We need the seat for one bearing of the traction cross shaft in a potato planting robot. It bridges two frame rails, each 20 mm high, whose facing sides are 165 mm apart. Take the rear rail's face as zero and the rails' top as the level.

- The shaft crosses at 73 mm, 22 mm above the rails' top.
- The bearing is a pillow block with a foot 80 × 16 mm and 6 mm thick. Its two 7 mm holes are 63 mm apart along our part, centred under the shaft.
- The chain pulls at most 1,500 N on this bearing, toward the rear rail: 14° below level when driving forward, 51° below level in reverse.

Soil and dust reach it. The bearing comes off for service, from above. The rails are mild steel and will be welded. Quantity: 20 a year.

The bearing has to be clamped hard and come off from above, so the part itself should hold the thread. A tube with a 2 mm wall would give an M6 screw two turns and would dent under the foot. I use solid 20 mm square bar in S235, which matches the rails' height and welds to them.

It is sawn square to 165 mm. Two M6 holes go right through, at 41.5 and 104.5 mm, so the tap runs out freely and dirt can't pack a blind hole.

The pull acts 32 mm above the bar's middle. With the part of it that points down, it bends the bar by about 61 N m at most, in reverse. Across a tapped hole the section modulus is (20 − 6) × 20² / 6 = 933 mm³, so the stress stays near 65 MPa. The bar is powder coated with the frame.

The part in build123d (millimetres):

```python
"""Shaft spine. Solid, so that the pillow block's screws clamp on metal.

x runs forward from the rear rail's face; z = 0 is the bar's middle, 10 below the rails' top.
"""

import math
from build123d import *

Z = Vector(0, 0, 1)
TUBE, WALL, CORNER = 20, 2, 3
HALF = TUBE / 2
TOP = 400
MID = TOP - HALF
MAIN_Y, SECOND_Y = 150, 335
SPINE_X = 50
BLOCK_BOLTS = 63
CROSS_Y = 233


def at(origin, z=Z, x=None):
    """The place with this origin, z axis and x axis."""
    return Location(Plane(origin, x_dir=x, z_dir=z))


def sided(side, point):
    """A point or direction of the right side, on the given side."""
    point = Vector(point)
    return Vector(side * point.X, point.Y, point.Z)


class Member:
    """A sawn length of tube from a to b, square unless it has a width. start and end are the normals of its cuts, if these aren't square."""

    def __init__(self, a, b, start=None, end=None, up=Z, size=TUBE, wall=WALL, width=None):
        self.a, self.b, self.up, self.size, self.wall, self.width = Vector(a), Vector(b), Vector(up).normalized(), size, wall, width or size
        self.corner = wall + CORNER - WALL
        self.length, self.way = (self.b - self.a).length, (self.b - self.a).normalized()
        across = self.up.cross(self.way)
        self.mitres = [0 if n is None else math.degrees(math.atan(-n.dot(across) / n.dot(self.way))) for n in (start, end)]

    def place(self, side=1):
        """On the left the same piece lies upside down."""
        return at(sided(side, self.a), sided(side, self.up) * side, sided(side, self.way))


SHAFT_SPINE = Member((SPINE_X, MAIN_Y + HALF, MID), (SPINE_X, SECOND_Y - HALF, MID))

with BuildPart() as spine:
    Box(SHAFT_SPINE.length, TUBE, TUBE, align=(Align.MIN, Align.CENTER, Align.CENTER))
    with Locations((CROSS_Y - SHAFT_SPINE.a.Y, 0)), GridLocations(BLOCK_BOLTS, 0, 2, 1):
        Hole(6 / 2)  # M6

result = spine.part
```
